Two of these upright side frames, outer faces 56 mm apart, make the body of a dry-weather model aircraft whose nose rotor lifts 20.5 N at x 436. In mm from a lower rear datum (x forward, z up), 3 mm plates follow (124,126), (150,126), (202,51.5), (233,51.5), (267,72.5), (283,114.5), (490,35), with tabs at 8–18; 12–36, 68–84; 8–23; 11–32; 10–32; 0–10, 50–84, 116–128 along successive runs; footrests (tabs 7.5–31.5) rise from (365,22.5), 31° rearward and 43° forward; and a 44 × 25 battery crosses on a tray (tabs ±9) 42 below the second run, centred 92 along it. Half-lapped plates enter from behind to x 142 at z 34.5, 55.5, 76.5; from the front to x 482 at z 21.5, 31.5; from below to z 10 at x 436, 476; and square to the nose slope, 136.5 and 189.5 from its peak, 14 deep, and 150.5 from it, from below to 46 deep.

Every plate that joins this frame meets it square to its face, so one flat sheet can hold all the joints. I rout it from 3 mm plywood, which needs no tooling for a pair.

The outline follows the given line of plates. Inside it I cut four windows and leave a truss of bars mostly 12 mm wide. A tab notch and its reliefs take 3.4 mm of that, so 8.6 mm remain; under the seat, where the bar is narrower, 6.2 mm do. At x 300 the nose rotor bends the body with 20.5 × 136 = 2,800 N mm. Over some 95 mm of depth that is about 30 N in the top bars of the two frames, under 1 MPa. The worst place is further back. The bars above and below the battery window converge near x 227, where the moment is 20.5 × 209 = 4,300 N mm, and they carry it by bending. Reckoned as built in at both ends, the upper bar takes about 500 N mm in each frame at its lower notch. Over 3 × 8.6² / 6 = 37 mm³ that is 14 MPa, or some 16 MPa with the direct thrust, if the glued seat back lends nothing. Birch plywood bears 30 MPa or more along its grain but only about 20 askew to it, so the frames must be of birch, with the face grain along this bar.

The rear window is 30 mm high above the tray. The 25 mm battery therefore has 5 mm for fastening tape and for lifting it off.

Slots are 3.2 mm wide with 0.8 mm chamfers at their mouths, so that many plates can be started together. The two at the front have no chamfers, as only 1.9 mm of wood lies above the upper one. Reliefs of 1.1 mm radius let square plate edges reach the ends of their seats.

The part in build123d (millimetres):

```python
"""Body side, drawn flat: y here is the brief's z (up), and z is the sheet's thickness."""

import math
from build123d import *

def line(x, z, angle=0):
    """Where a cross plate lies in a side truss: its outer face starts at x, z and runs at that angle."""
    return Pos(x, z) * Rot(0, 0, angle)


def spot(place, t, v=0):
    """The point t along a line and v outside it."""
    return tuple((place * Pos(t, v)).position)[:2]


PLY = 3
PLAY = 0.1  # on each side of a tab or slot, for the glue
RELIEF = 1.1  # radius cut into inside corners, so that square edges seat behind a 2 mm cutter
OPEN = 4  # how far an open cut runs out past the edge
WINDOW_R = 4
LEAD_IN = 0.8  # chamfer at a slot's mouth
BODY_REAR, BODY_FRONT = 124, 490
CHORD = 12  # width of the truss bars
HEAD_Z, HEAD_LENGTH = 126, 26
BACK_ANGLE = 55
BACK_LENGTH = 91
SEAT_LENGTH = 31
HUMP_X, HUMP_Z, SLOPE = 283, 114.5, 21
DASH_LENGTH = 45
HEAD = line(BODY_REAR, HEAD_Z)
BACK = line(*spot(HEAD, HEAD_LENGTH), -BACK_ANGLE)
SEAT = line(*spot(BACK, BACK_LENGTH))
HUMP = line(HUMP_X, HUMP_Z, -SLOPE)
DASH = line(*spot(HUMP, 0, -DASH_LENGTH), 90 - SLOPE)
RAMP_RUN = Vector(spot(DASH, 0)) - Vector(spot(SEAT, SEAT_LENGTH))
RAMP = line(*spot(SEAT, SEAT_LENGTH), math.degrees(math.atan2(RAMP_RUN.Y, RAMP_RUN.X)))
NOSE_Z = HUMP_Z - (BODY_FRONT - HUMP_X) * math.tan(math.radians(SLOPE))
HEAD_TABS = [(8, 18)]
BACK_TABS = [(12, 36), (68, 84)]
SEAT_TABS = [(8, 23)]
RAMP_TABS = [(11, 32)]
DASH_TABS = [(10, 32)]
HUMP_TABS = [(0, 10), (50, 84), (116, 128)]
SEAT_TRUSS_WINDOW = [(215, 41, 3), (250, 44, 4), (255, 32, 6), (246, CHORD, 4), (236, CHORD, 4)]  # corners: x, z, radius
LOW_TRUSS_WINDOW = [(258, CHORD, 4), (275, 61, 4), (356, CHORD, 2.5)]
HIGH_TRUSS_REAR = 8  # the high window's rear edge, from the dash
FOOT_X, FOOT_Z = 365, 22.5  # where heel and toe plates meet
HEEL_ANGLE, TOE_ANGLE = 31, 43
FOOT_LENGTH = 38
FOOT_GAP = 0.5
FOOT_SLOT = 7
HEEL = line(FOOT_X, FOOT_Z, -HEEL_ANGLE) * Pos(-FOOT_GAP - FOOT_LENGTH, 0)
TOE = line(FOOT_X, FOOT_Z, TOE_ANGLE) * Pos(FOOT_GAP, 0)
TOE_EDGE = 35  # the high window's lower edge along the toe plate
CRADLE_U = 163
BULKHEAD_GAP = 50
BULKHEAD_US = (CRADLE_U - BULKHEAD_GAP / 2 - PLY, CRADLE_U + BULKHEAD_GAP / 2)  # rear faces
BULKHEAD_LAP = -14
SERVO_PLATE_U = 149
SERVO_PLATE_LAP = -46
BUMPER_ZS = (23, 33)
BUMPER_LAP = 482
NOSE_AXLE_X = 456
BEARER_FROM_AXLE = 20
BEARER_LAP = 10
DECK_ZS = (36, 57, 78)
DECK_LAP = 142
BATTERY = (44, 138, 25)
BATTERY_T = 92
BATTERY_ROOM = 3
GRIP_T = 1
TRAY = BACK * Pos(BATTERY_T, -CHORD - BATTERY_ROOM - BATTERY[2] - 2 * GRIP_T)
TRAY_TABS = [(-9, 9)]
BATTERY_POST_X, BATTERY_SILL = 157, 10


def outline(corners):
    """A polygon of (x, y) or (x, y, radius) corners."""
    with BuildSketch(mode=Mode.PRIVATE) as sketch:
        with BuildLine():
            Polyline(*[corner[:2] for corner in corners], close=True)
        make_face()
        for x, y, *radius in corners:
            if radius:
                fillet(sketch.vertices().sort_by_distance((x, y, 0))[0], radius[0])
    return sketch.sketch


def mirrored(corners):
    """The corners of one half, and their images across x."""
    return corners + [(x, -y, *radius) for x, y, *radius in reversed(corners) if y]


def notch(x0, x1, y0, y1):
    """Room for a tab, with a relief in each corner."""
    with BuildSketch(mode=Mode.PRIVATE) as sketch:
        with Locations(((x0 + x1) / 2, (y0 + y1) / 2)):
            Rectangle(x1 - x0, y1 - y0)
            with GridLocations(x1 - x0 - RELIEF * 1.2, y1 - y0 - RELIEF * 1.2, 2, 2):
                Circle(RELIEF)
    return sketch.sketch


def slot(mouth, end, y, width=PLY + 2 * PLAY):
    """Half of a cross joint along x: a chamfered mouth, and a square, relieved end to stop on."""
    way = math.copysign(1, end - mouth)
    half = [(mouth - way * OPEN, width / 2 + LEAD_IN), (mouth, width / 2 + LEAD_IN), (mouth + way * LEAD_IN, width / 2), (end, width / 2)]
    with BuildSketch(mode=Mode.PRIVATE) as sketch:
        with Locations((0, y)):
            add(outline(mirrored(half)))
        with Locations((end - way * RELIEF, y)):
            SlotCenterToCenter(width, 2 * RELIEF, rotation=90)
    return sketch.sketch


def upright_slot(x, mouth, end, width=PLY + 2 * PLAY):
    return Rot(0, 0, 90) * slot(mouth, end, -x, width)


def tab_seats(place, tabs):
    """The notches in a truss for the tabs of the plate on that line."""
    return [place * notch(start - PLAY - OPEN * (start == 0), end + PLAY, -PLY, OPEN) for start, end in tabs]


def crossing(a, b):
    """Where two lines meet."""
    run = (b.inverse() * a * Pos(1, 0)).position - (start := (b.inverse() * a).position)
    return spot(a, -start.Y / run.Y)


profile = outline([(BODY_REAR, 0, WINDOW_R), (BODY_FRONT, 0), (BODY_FRONT, NOSE_Z), *[spot(edge, 0) for edge in (HUMP, DASH, RAMP, SEAT, BACK, HEAD)]])
sill, post, strut, brow = line(0, BATTERY_SILL), line(BATTERY_POST_X, 0, 90), BACK * Pos(0, -CHORD), HUMP * Pos(0, -CHORD)
battery_window = [(*crossing(strut, sill), 2), (*crossing(strut, post), 3), (*crossing(TRAY, post), 2), (*crossing(TRAY, sill), 2)]
rear, front = DASH * Pos(0, -HIGH_TRUSS_REAR - PLY), line(*spot(TOE, TOE_EDGE), 90 - SLOPE)
high_window = [(FOOT_X, FOOT_Z, RELIEF), (*spot(TOE, TOE_EDGE), 3), (*crossing(front, brow), 3), (*crossing(rear, brow), WINDOW_R), (*crossing(rear, HEEL), WINDOW_R)]
skins = ((HEAD, HEAD_TABS), (BACK, BACK_TABS), (SEAT, SEAT_TABS), (RAMP, RAMP_TABS), (DASH, DASH_TABS), (HUMP, HUMP_TABS), (TRAY, TRAY_TABS))
servo_mouth = -(HUMP_Z - (SERVO_PLATE_U + PLY / 2) * math.sin(math.radians(SLOPE))) / math.cos(math.radians(SLOPE))
with BuildPart() as side:
    with BuildSketch():
        add(profile)
        add([outline(corners) for corners in (battery_window, SEAT_TRUSS_WINDOW, LOW_TRUSS_WINDOW, high_window)], mode=Mode.SUBTRACT)
        for edge, tabs in skins:
            add(tab_seats(edge, tabs), mode=Mode.SUBTRACT)
        for edge in (HEEL, TOE):
            add(tab_seats(edge, [(FOOT_SLOT, FOOT_LENGTH - FOOT_SLOT)]), mode=Mode.SUBTRACT)
        add([slot(BODY_REAR, DECK_LAP, z - PLY / 2) for z in DECK_ZS], mode=Mode.SUBTRACT)
        add([slot(BODY_FRONT + LEAD_IN, BUMPER_LAP, z - PLY / 2) for z in BUMPER_ZS], mode=Mode.SUBTRACT)
        add([HUMP * upright_slot(u + PLY / 2, 0, BULKHEAD_LAP) for u in BULKHEAD_US], mode=Mode.SUBTRACT)
        add(HUMP * upright_slot(SERVO_PLATE_U + PLY / 2, servo_mouth, SERVO_PLATE_LAP), mode=Mode.SUBTRACT)
        add([upright_slot(NOSE_AXLE_X + way * BEARER_FROM_AXLE, 0, BEARER_LAP) for way in (1, -1)], mode=Mode.SUBTRACT)
    extrude(amount=PLY)

result = side.part
```
